Technicians enter a welding cabin by a hinged door, and this is the outer face of its leaf. The doorway is 980 mm wide and 2400 mm high between steel tubes; the leaf is 32 mm thick in all, with a welded frame of 50 mm wide tube that will follow the face's outline, and it opens outward about an upright axis 9 mm outside its face and midway in the gap at one edge. A bow handle with two M5-size screws 140 mm apart goes at half height on the opposite frame member; the face must keep in arc light and spatter, and 30 doors are built yearly.

The frame gives the door its stiffness, so the face can be a plain sheet: 2 mm DC01, laser cut and welded to the tubes. It weighs 36.5 kg, the tubes add about 15 kg and the cover strips described below 1.4 kg; some 53 kg in all is reasonable for a hinged door pushed by hand.

The gap decides the size. I leave 4 mm all round, which makes the sheet 972 × 2392 mm. As the leaf opens, its inner edge on the handle side first swings outward in plan. That edge lies 41 mm from the hinge line across the leaf's thickness, and 974 mm along it, so it comes 0.9 mm nearer the post. That leaves about 3 mm for welding distortion and sag, while the slit stays narrow. But the slit runs straight through the leaf's 32 mm, so a bare sheet lets arc light out all round and misses that need. The face therefore has 20 × 2 mm steel strips, welded outside along the handle edge, the top and the bottom; they reach 10 mm past the sheet, and that half is set out 1 mm to clear the doorway's tubes. At the hinged edge such a strip would jam, so there I ask the post's designer for a strip 20 mm wide, 2 mm thick and 2400 mm long on the post, 18 mm behind the leaf; any nearer, it would meet the heads of the M8 bolts that hold the post to the next wall panel. It needs a notch 3 mm deep and 125 mm long for the clamp round the post at half height. The clamp is 2 mm thick and 120 mm high, so 1 mm beside it would stay open in line with the slit; once the clamp is bolted on, a bead of black heat-resistant silicone must fill the rest of the notch. Light that comes straight through a slit 4 mm wide and 32 mm deep strays only some 2 mm sideways over those 18 mm, so the strip stops it.

Two 5.5 mm holes, 140 mm apart at half height, take the handle. They lie 25 mm from the sheet's edge, on the middle of the frame tube, so the screws pass freely through the sheet and bite into the tube. The hinges are welded on and need no holes.

The part in CadQuery (millimetres):

```python
"""Service skin."""

import cadquery as cq

WALL_H = 2500
SHEET = 2
DOOR_BAY = 1040
UPRIGHT_W = 30
RAIL_H = 50
LEAF_GAP = 4
LEAF_W, LEAF_H = DOOR_BAY - 2 * UPRIGHT_W - 2 * LEAF_GAP, WALL_H - 2 * RAIL_H - 2 * LEAF_GAP
PULL_PITCH = 140
LAP, SET_OUT = 10, 1  # the cover strips lie this far on the sheet and reach as far past it, set out there to clear the doorway's tubes
CLEAR = {3: 3.4, 4: 4.5, 5: 5.5, 6: 6.6, 8: 9, 10: 11, 12: 13.5}


def make_service_skin():
    pull_x = RAIL_H / 2 - LEAF_W / 2
    skin = (
        cq.Workplane("XY")
        .rect(LEAF_W, LEAF_H)
        .pushPoints([(pull_x, -PULL_PITCH / 2), (pull_x, PULL_PITCH / 2)])
        .circle(CLEAR[5] / 2)
        .extrude(SHEET)
    )
    for inner, z in ((-LAP, SHEET), (0, SHEET + SET_OUT)):  # both halves of the strips on the handle edge, top and bottom
        x, y = LEAF_W / 2 + inner, LEAF_H / 2 + inner
        strips = (
            cq.Workplane("XY")
            .workplane(offset=z)
            .polyline([
                (LEAF_W / 2, y + LAP),
                (-x - LAP, y + LAP),
                (-x - LAP, -y - LAP),
                (LEAF_W / 2, -y - LAP),
                (LEAF_W / 2, -y),
                (-x, -y),
                (-x, y),
                (LEAF_W / 2, y),
            ])
            .close()
            .extrude(SHEET)
        )
        skin = skin.union(strips)
    return skin


result = make_service_skin()
```
